A toothed belt 15 mm wide is gripped between a grooved block, 30 mm long, on its toothed side and this part on its smooth back. The joint drives one axis of a glue dispenser and sees up to 205 N along the belt. Two M3 screws come through the grooved block, 9.5 mm above and below the belt's centreline, and are tightened from that block's side. Space is tight: a guide block lies only 3.6 mm behind the belt's back, and a wall and a carriage plate lie 14 mm either side of the centreline. With six per machine, the yearly need is 1,800.

The gap behind the belt decides almost everything. There is no room for nuts or screw heads, so the threads must be in the plate itself, and the plate can be little over 3 mm thick.

At 3 mm an M3 thread has six turns. In aluminium they would strip easily when the clamp is tightened hard; 304 stainless holds them and does not rust where no coating would survive. The plate leaves 0.6 mm to the guide block.

It is 30 mm long to back the whole grooved block, ten tooth pitches of 3 mm. The teeth carry the 205 N; the plate only has to keep them in their grooves. Its 26 mm height takes both screws outside the belt and leaves 1 mm at each side.

The outline is laser cut with 1.5 mm corners, the two holes are tapped, and the plate is tumbled so that no edge cuts the belt.

The part in CadQuery (millimetres):

```python
"""Clamp plate. z counts from the wall, so the belt's centreline lies at z = 14; y counts from the line
through the pulleys' centres, and the belt's back lies at y = BACK_R."""

import math
import cadquery as cq

GUIDE_HIGH = 28
BELT_PITCH = 3
PULLEY_TEETH = 20
LEAD = BELT_PITCH * PULLEY_TEETH
PITCH_R = LEAD / (2 * math.pi)
BACK_R = PITCH_R + 0.82
CLAMP_LONG = 30
CLAMP_LOW = 1
CLAMP_PLATE = 3
CLAMP_SCREW_Z = (4.5, 23.5)


def make_clamp_plate():
    return (
        cq.Workplane("XZ", origin=(0, BACK_R, 0))
        .center(0, GUIDE_HIGH / 2)
        .rect(CLAMP_LONG, GUIDE_HIGH - 2 * CLAMP_LOW)
        .extrude(-CLAMP_PLATE)
        .edges("|Y")
        .fillet(1.5)
        .faces("<Y")
        .workplane(origin=(0, BACK_R, 0))
        .pushPoints([(0, z) for z in CLAMP_SCREW_Z])
        .hole(3)
    )


result = make_clamp_plate()
```
